- Carries the motor that drives a robot's elbow through a toothed belt, and lets the fitter tension that belt.
- Datum: the motor's axis in its middle position.
- Arm casting: four bosses in one plane, with M5 threads at ±22 mm across and ±44 mm along. Between them the motor hangs through an opening. A boss for a cover screw, left as cast and 12 mm in diameter, rises 12 mm above that plane at 36 mm across and 47.6 mm along, on the side away from the elbow in both directions.
- Motor: 60 mm square, 1.45 kg, with a 50 mm pilot 2.5 mm high. Its own flange has four clearance holes for M5 on a 70 mm circle, at 45°; their screws come from the motor's side.
- Belt: 237.5 mm between centres, pulling 10.7° off the long direction, with up to 300 N. About 3 mm of adjustment is wanted.
- Inside a closed cover, light oil mist.
- Number a year: 2,000.

The motor's screws come from behind, so the threads have to be in this part. That settles steel: in 4.76 mm S235 an M5 gets almost six turns. It also takes the motor's 2.5 mm pilot in a 50.2 mm hole, which keeps the shaft placed while the screws are loose.

The plate is laser-cut, then drilled and tapped in a jig, and zinc plated.

Four slots, 5.5 mm wide with 3 mm of travel, lie over the bosses and run lengthwise. The belt pulls 10.7° off that line, so 3 mm of travel changes the centres by 3 × cos 10.7° = 2.9 mm. Slanted slots would gain next to nothing.

The outline is 106 mm long. It is 66 mm wide beside the motor and narrows to 52 at the ends, which leaves 3.3 mm of metal beside the slots and 4.8 mm beyond them. Corners have a radius of 7 mm.

The cover screw's boss sets the width of the ends. If they were 57 mm wide, the plate's edge would clear the boss by 0.3 mm in the middle position, but by only 0.04 mm at the tight end of the slots. The 0.25 mm of side play in the slots and the scatter of a cast boss, about 1 mm, can use that up, and the plate then jams before the belt is tight. Ends 54 mm wide would leave 1 mm, which is still less than the two together. At 52 mm the gap is 1.6 mm at the tight end and 2 mm in the middle position.

The model, in FreeCAD:

```python
"""J3 motor plate."""

import math
import FreeCAD as App
import Part
from FreeCAD import Vector

PLATE = 4.76
CLEAR = {3: 3.4, 4: 4.5, 5: 5.5, 6: 6.6, 8: 9, 10: 12}


def ring(circle, count, start=0):
    """Spots on a bolt circle."""
    angles = [math.radians(start + 360 * k / count) for k in range(count)]
    return [(circle / 2 * math.cos(a), circle / 2 * math.sin(a)) for a in angles]


def corners(w, h):
    return [(su * w / 2, sv * h / 2) for su, sv in ((1, 1), (-1, 1), (-1, -1), (1, -1))]


def slot(x, y, travel, d, height):
    """A slot along Y, centred on (x, y)."""
    r, half = d / 2, travel / 2
    a, b = Vector(x + r, y - half, 0), Vector(x + r, y + half, 0)
    c, e = Vector(x - r, y + half, 0), Vector(x - r, y - half, 0)
    wire = Part.Wire([
        Part.LineSegment(a, b).toShape(),
        Part.Arc(b, Vector(x, y + half + r, 0), c).toShape(),
        Part.LineSegment(c, e).toShape(),
        Part.Arc(e, Vector(x, y - half - r, 0), a).toShape(),
    ])
    return Part.Face(wire).extrude(Vector(0, 0, height))


# AC servo
pilot = 50
circle = 70
screw = 5

J3_SLOTS = (44, 88)
SLOT_TRAVEL = 3

outline = [(33, 30), (26, 53), (-26, 53), (-33, 30),
           (-33, -30), (-26, -53), (26, -53), (33, -30)]      # its ends pass the cover screw's boss at the tight end of the slots
thickness = PLATE
slots = corners(*J3_SLOTS)
taps = ring(circle, 4, 45)

points = [Vector(u, v, 0) for u, v in outline]
plate = Part.Face(Part.makePolygon(points + points[:1])).extrude(Vector(0, 0, thickness))
upright = [e for e in plate.Edges if e.BoundBox.ZLength > thickness / 2]
plate = plate.makeFillet(1.5 * thickness, upright)

cuts = [Part.makeCylinder(pilot / 2 + 0.1, thickness + 2, Vector(0, 0, -1))]
for x, y in slots:
    cutter = slot(x, y, SLOT_TRAVEL, CLEAR[screw], thickness + 2)
    cuts.append(cutter.translated(Vector(0, 0, -1)))
for x, y in taps:
    cuts.append(Part.makeCylinder(screw / 2, thickness + 2, Vector(x, y, -1)))

result = plate.cut(cuts)
Part.show(result)
```
